- Joins the left and right scissor frames of a standing desk converter at their hubs, so that both sides rise together.
- Datum: the desk's middle plane (y = 0); both ends are alike.
- Inner arms: hubs with 16 mm bores, from y = 186 to 200 mm. They must turn as one with the tube.
- Outer arms: turn on the tube by about 90 degrees in plain bushes of 16 mm bore, from y = 200.25 to 239 mm, and must be kept from sliding off.
- End caps close the hubs at y = 247 mm.
- Folded, a plastic cover lies 11 mm below the tube's axis from y = 170 to 185 mm. The axis can sink by 2 mm under load.
- Loads: 1 kN across each end at y = 220 mm; 30 N m of twist between the inner arms.
- Dry office. 5,000 a year.

A stiff link with two accurate ends suits stock steel tube, 20 x 4 mm in S235, sawn to 487 mm and turned only at the ends.

Each end has a 16.04 mm seat for the pressed-on inner arm, then a 15.95 mm journal for the bushes. The smaller journal lets the arm slide over it to its seat. A 5 mm cross hole, drilled with the arm in place, takes a pin that carries the twist. A groove at y = 239.25 mm takes a standard circlip for a 16 mm shaft.

The seat starts at y = 167 mm, before the cover. There the tube clears it by 3 mm; at the full 20 mm diameter it would clear by 1 mm and touch when the axis sinks.

Bending beside the inner arm is 1 kN × 20 mm / 271 mm³ = 74 MPa. The tube carries this bending on through the arm's hub, so it is worst at the cross hole. With the load along the hole and the lever taken to the hub's middle at y = 193 mm, it is 1 kN × 27 mm / 164 mm³ = 165 MPa. The twist gives about 70 MPa at the cross hole. Together they make √(165² + 3 × 70²) = 205 MPa, under the 235 MPa yield of S235.

The part in CadQuery (millimetres):

```python
"""Hub tube. Along z, which is the desk's y, with the desk's middle plane at z = 0; its cross holes lie along the program's own y. The seat runs on inward, so that the folded tube clears the base cover by 3 mm."""

import cadquery as cq

OUTER_Y, INNER_Y = 233, 197  # open sides of the outer and inner arms
ARM_DEPTH = 14
ARM_WALL = 3
COLLAR_L = 11
CROSS_PIN_D = 5
POCKET_DEPTH = 9
CAST_PLAY = 0.25
HUB_BUSH = (16, 18, 17, 24, 1)  # bore, outside, length, flange, flange thickness
HUB_TUBE_D, HUB_TUBE_WALL, HUB_TUBE_END = 20, 4, 243.5
SEAT_D, SEAT_FROM, JOURNAL_D = 16.04, 167, 15.95  # the inner arm is pressed on the seat
CIRCLIP_GROOVE_D = 15.2
CIRCLIP_GROOVE_W = 1.1
OUTER_FACE_Y = OUTER_Y + ARM_DEPTH
POCKET_FLOOR_Y = OUTER_FACE_Y - POCKET_DEPTH
CIRCLIP_Y = POCKET_FLOOR_Y + HUB_BUSH[4] + CAST_PLAY
JOURNAL_FROM = INNER_Y + ARM_WALL
CROSS_PIN_Y = INNER_Y - COLLAR_L / 2


def both_halves(corners):
    return corners + [(u, -v) for u, v in reversed(corners)]


r, bore, seat, journal = HUB_TUBE_D / 2, HUB_TUBE_D / 2 - HUB_TUBE_WALL, SEAT_D / 2, JOURNAL_D / 2
groove, groove_end = CIRCLIP_GROOVE_D / 2, CIRCLIP_Y + CIRCLIP_GROOVE_W
half = [(r, SEAT_FROM - 2), (seat, SEAT_FROM), (seat, JOURNAL_FROM - 1), (journal, JOURNAL_FROM),
        (journal, CIRCLIP_Y), (groove, CIRCLIP_Y), (groove, groove_end), (journal, groove_end),
        (journal, HUB_TUBE_END - 0.5), (journal - 0.5, HUB_TUBE_END), (bore, HUB_TUBE_END)]
tube = cq.Workplane("XZ").polyline(both_halves(half)).close().revolve(360, (0, 0), (0, 1))
cross_holes = (
    cq.Workplane("XZ")
    .pushPoints([(0, CROSS_PIN_Y), (0, -CROSS_PIN_Y)])
    .circle(CROSS_PIN_D / 2)
    .extrude(HUB_TUBE_D, both=True)
)

result = tube.cut(cross_holes)
```
